This piece closes the driver box of a track spot and hangs it from a mains rail, by hand from below. Its top is the datum, on the hanging axis; the rail's underside is 0.3 mm above. The rail has a 14 mm slot between lips 1.6 mm thick, and above them 10.1 mm is free either side of centre. Copper strips face the slot 12.4 mm off centre, 6.7 mm up. Sprung blades, 5 x 0.4 mm and 5.2 mm across the barbs at their roots, 3 mm off centre, must reach them. The box inside is 32 mm wide, round at 16 mm radius and 76 mm long from the axis, with screw bosses at 14.5 and 66 mm, 11 mm off centre, 6.6 mm down. The driver board's top lies 8 mm down; it has 2.2 mm peg holes at 22 and 59 mm, 11 mm off centre on opposite sides, and a screw hole on the centre line, 9.5 mm behind the axis. A sprung latch, 13 mm wide, rises past the lid's end, from 73.6 mm off the axis outwards, into the rail's slot and locks the turn; its shoulders, 16 mm wide, stop under the lid. Rubber pads, 12.7 mm off centre, press on the lips with 8 N each. The spot pulls with 12 N, up to 35 mm off centre. 300,000 a year.

Weight and live blades meet here, so the lid is moulded in flame-retardant glass-filled PBT: stiff, and steady when warm.

A 13.5 mm post enters the slot and turns. Two round corners let it turn; two square ones stop it after about a quarter. Two lugs, about 10.4 mm wide and 2.6 mm thick, then lie on the lips by about 2.6 mm. With the load off centre, moments about the far pad put (12 x 47.7 + 8 x 25.4) / 21 = 37 N on one lug. The post's 2 mm wall then sees 37 x 2.6 / 6.7 = 14 MPa.

Windows through the lid below the lugs let the mould open straight.

The post is hollow, with a room for each blade and a 1.6 mm web between. Below, slots grip the blades over 3 mm, so that the solder bears no load. A 1.6 mm skirt stiffens the 2.5 mm plate, and pegs and a screw boss carry the board.

The part in CadQuery (millimetres):

```python
"""Adapter lid."""

import cadquery as cq

WALL, DRAFT = 1.6, 0.5  # mouldings
SLOT, LIP = 14, 1.6
RIB = (11.2, 12.2)
BUS_Z = (LIP + RIB[0]) / 2
SPINE_W = SLOT - 0.5
BOX_R = 18
BOX_END = 78
BOX_WALL = 2
HANG = 0.3  # gap under the rail
LID_T, LID_SEAT, LID_PLAY = 2.5, -6.6, 0.45
LID_SCREW_X, LID_SCREW_Y = (14.5, 66), 11
LID_SCREWS = [(x, side * LID_SCREW_Y) for x in LID_SCREW_X for side in (-1, 1)]
POST_H, LUG_R, LUG_W, LUG_T = 8, 9.7, 11, 2.6
LUG_Z, TOE_Z = LIP + HANG, BUS_Z + HANG - 0.3  # a blade's toe rises as its leg bends
PAD_D, PAD_H, PAD_Y, PAD_PRESS = 5, 2, 12.7, 0.5  # two rubber pads pull the lugs tight on the lips with 8 N each
PAD_Z = HANG + PAD_PRESS - PAD_H
BLADE_W = 5
BLADE_T = 0.4
BLADE_Y = 3
BLADE_ROOT, BLADE_BARB = -5, 0.1  # from here to the board a slot of the lid grips it
BLADE_PADS = [(0, side * (BLADE_Y + BLADE_T / 2)) for side in (-1, 1)]
BOARD_TOP = -8
BOARD_PEGS = [(22, 11), (59, -11)]
BOARD_SCREW = (-9.5, 0)
TAP_FREE = 3.3
TAP_PILOT = 2.3
LATCH_W = 13
LATCH_X = 73.6


def level(z):
    return cq.Workplane("XY", origin=(0, 0, z))


def box_outline(z, inset, end):
    r = BOX_R - inset
    return (
        level(z)
        .moveTo(0, -r)
        .lineTo(end, -r)
        .lineTo(end, r)
        .lineTo(0, r)
        .threePointArc((-r, 0), (0, -r))
        .close()
    )


def post_outline(z, inset=0):
    """Two round corners let the post turn in the slot; two square ones end the quarter turn."""
    r = SPINE_W / 2 - inset
    m = r * 0.5**0.5
    return (
        level(z)
        .moveTo(0, r)
        .lineTo(-r, r)
        .lineTo(-r, 0)
        .threePointArc((-m, -m), (0, -r))
        .lineTo(r, -r)
        .lineTo(r, 0)
        .threePointArc((m, m), (0, r))
        .close()
    )


def lug_prisms(height):
    """The lugs' plan, from the lid's underside up."""
    sides = (
        level(-LID_T)
        .pushPoints([(0, -9.9), (0, 9.9)])
        .rect(LUG_W, 10)
        .extrude(LID_T + height, taper=3)
    )
    return level(-LID_T).circle(LUG_R + 0.2).extrude(LID_T + height, taper=3).intersect(sides)


def lug_windows():
    """The room under the lugs; its ramps lead them on to the rail's lips."""
    half = [(LUG_W / 2 - 1.5, LUG_Z), (LUG_W / 2, LUG_Z + 0.5), (LUG_W, LUG_Z + 0.5), (LUG_W, -LID_T - 1)]
    points = half[::-1] + [(-x, z) for x, z in half]
    return cq.Workplane("XZ").polyline(points).close().extrude(BOX_R, both=True)


def cones(points, z, r_bottom, r_top, height):
    """Upright cones that stand on the level z."""
    cone = cq.Solid.makeCone(r_bottom, r_top, height, cq.Vector(0, 0, z))
    return cq.Workplane("XY").pushPoints(points).eachpoint(lambda loc: cone.moved(loc))


inset = BOX_WALL + LID_PLAY
lid = (
    box_outline(0, inset, BOX_END - inset)
    .extrude(-LID_T)
    .edges("|Z and >X")
    .fillet(1.15)
)
lid = lid.cut(level(0).center(LATCH_X - 0.2 + 5, 0).rect(10, LATCH_W + 0.4).extrude(-LID_T))

# skirt that stiffens the lid between post and screws
skirt = box_outline(-LID_T, inset, LID_SCREW_X[1]).extrude(LID_SEAT + LID_T, taper=DRAFT)
skirt = skirt.cut(box_outline(-LID_T, inset + WALL, BOX_END).extrude(LID_SEAT + LID_T, taper=-DRAFT))
lid = lid.union(skirt)

lugs = lug_prisms(LUG_Z + LUG_T)
lid = lid.cut(lugs).union(lugs.cut(lug_windows()))

lid = lid.union(post_outline(-LID_T).extrude(LID_T + LUG_Z))
lid = lid.union(post_outline(LUG_Z).extrude(POST_H - LUG_Z, taper=1))

# the post's foot stands on the board
foot = cq.Sketch().rect(BLADE_W + 3.2, 2 * BLADE_Y + 5.4).vertices().fillet(1.5)
lid = lid.union(level(-LID_T).placeSketch(foot).extrude(BOARD_TOP + LID_T, taper=1))

# a room for each blade, a web between
web = level(POST_H).rect(SLOT, 1.6).extrude(-1 - POST_H, taper=-1)
lid = lid.cut(post_outline(POST_H, 1.9).extrude(-1 - POST_H, taper=1).cut(web))

# narrower in the foot
lid = lid.cut(
    level(-1)
    .pushPoints([(0, BLADE_Y - 0.6), (0, 0.6 - BLADE_Y)])
    .rect(BLADE_W + 0.5, 2.6)
    .extrude(BLADE_ROOT + 1, taper=1)
)

# notches for the blades' toes
lid = lid.cut(
    level(POST_H)
    .pushPoints([(0, SLOT / 2 - 1), (0, 1 - SLOT / 2)])
    .rect(BLADE_W + 0.6, 5)
    .extrude(TOE_Z - 1.2 - POST_H)
)

# slots that grip the blades, so that the solder bears no load
lid = lid.cut(
    level(BLADE_ROOT)
    .pushPoints(BLADE_PADS)
    .rect(BLADE_W + BLADE_BARB, BLADE_T)
    .extrude(BOARD_TOP - BLADE_ROOT)
)

# seats of the rubber pads
lid = lid.cut(
    level(PAD_Z)
    .pushPoints([(0, PAD_Y), (0, -PAD_Y)])
    .rect(PAD_D + 0.2, PAD_D + 2)
    .extrude(-PAD_Z)
)

# boss for the board's screw
lid = lid.union(cones([BOARD_SCREW], BOARD_TOP, 2.9, 3, -LID_T - BOARD_TOP))
lid = lid.cut(cones([BOARD_SCREW], BOARD_TOP, TAP_PILOT / 2 + 0.05, TAP_PILOT / 2 - 0.05, -1.3 - BOARD_TOP))

# screw wells
lid = lid.union(cones(LID_SCREWS, LID_SEAT, 4.2, 4.3, -LID_T - LID_SEAT))
lid = lid.cut(cones(LID_SCREWS, LID_SEAT + WALL, 2.95, 3.05, -LID_SEAT - WALL))
lid = lid.cut(level(LID_SEAT - 1).pushPoints(LID_SCREWS).circle(TAP_FREE / 2).extrude(1 - LID_SEAT))

# pegs that locate the driver
lid = lid.union(cones(BOARD_PEGS, BOARD_TOP, 1.6, 1.7, -LID_T - BOARD_TOP))
lid = lid.union(level(BOARD_TOP).pushPoints(BOARD_PEGS).circle(0.95).extrude(-2.5))

result = lid
```
